One of the two drives that tilt a robot's head lies across the top of its chest, on the left. It needs a holder. Datum: the drive's axis at its mounting face; x outward, y back, z up.

- Drive: body 36 mm across and 42.5 mm long, toward +x. Four M2 threads on a 30 mm circle at 55°, 145°, 235° and 325° from y. Its hub, 20 mm across, points inward and turns a crank that begins at x -3.
- The chest frame's top lies at z -21, and the neck's base plate rests on the holder at z 21. Both have M4 fixings at x 4, y ±22.
- A cable saddle with a 10 x 12 mm foot is bonded to the back.
- The crank's rod pushes or pulls up to 400 N. The head weighs about 1 kg.

Make 100 a year. The drive must come out with its holder.

The holder is also a spacer between chest and neck, so its height is 42 mm. I let the same two M4 screws pass through base plate and holder into the chest. They clamp the stack, and no separate feet are needed.

It is a plain block of 13 x 52 x 42 mm, milled from 6061, since the loads are small. A 36.05 mm bore, 10.5 mm deep, centres the drive and leaves 3 mm above and below. The lip at the inner end is 2.5 mm thick and takes the countersunk M2 screws. It ends 0.5 mm short of the crank, so the heads must be flush. Its 22 mm opening clears the hub.

The screw holes, 4.5 mm, run upright beside the bore with 1.7 mm of wall, enough for a part that they hold in compression. The 13 mm width also gives the cable saddle a flat to stand on.

The part in OpenSCAD (millimetres):

```openscad
// Left neck bracket. Holds one of the two neck drives in the top of the chest; drawn about that drive's mounting face.

$fn = 96;
eps = 0.01;

PLAY = 0.05;
LEAD_IN = 0.5;  // chamfer at a seat's mouth
CLEAR_M2 = 2.2;
CLEAR_M4 = 4.5;
SUNK_HEAD = 2.24;  // ISO 10642 head diameter, in thread diameters

// Wrist drive
od = 36;
lip = 2.5;  // thickness of the link's wall in front of the mounting face
lip_bore = 22;
mount_count = 4;
mount_thread = 2;
mount_circle = 30;

NECK_DRIVE_ANGLE = 10;
NECK_BRACKET = [13, 52, 42];
NECK_BRACKET_SCREW_Y = 22;

length = NECK_BRACKET[0];
depth = NECK_BRACKET[1];
height = NECK_BRACKET[2];

// A hole that runs along -z, open at both ends.
module hole(d, depth) {
    translate([0, 0, -depth - eps])
        cylinder(d = d, h = depth + 2 * eps);
}

// A seat with a lead-in; its mouth is at z = -depth, its floor at z = 0.
module bored(d, depth) {
    translate([0, 0, -depth - eps]) {
        cylinder(d = d, h = depth + eps);
        cylinder(d1 = d + 2 * (LEAD_IN + eps), d2 = d, h = LEAD_IN + eps);
    }
}

module countersunk(m, clear, depth) {
    sink = (SUNK_HEAD * m - clear) / 2;
    hole(clear, depth);
    translate([0, 0, -sink])
        cylinder(d1 = clear, d2 = SUNK_HEAD * m + 2 * eps, h = sink + eps);
}

// The bore that centres a drive, and the wall that it is screwed to.
module drive_seat(depth) {
    bored(od + PLAY, depth);
    translate([0, 0, lip]) {
        hole(lip_bore, lip);
        // the first screw lies half a step from +x
        for (k = [0 : mount_count - 1])
            rotate(360 * (k + 0.5) / mount_count)
                translate([mount_circle / 2, 0, 0])
                    countersunk(mount_thread, CLEAR_M2, lip);
    }
}

difference() {
    translate([-lip, -depth / 2, -height / 2])
        cube(NECK_BRACKET);

    rotate([NECK_DRIVE_ANGLE, 0, 0])
        rotate([0, -90, 0])
            drive_seat(length - lip);

    for (y = [-NECK_BRACKET_SCREW_Y, NECK_BRACKET_SCREW_Y])
        translate([length / 2 - lip, y, height / 2])
            hole(CLEAR_M4, height);
}
```
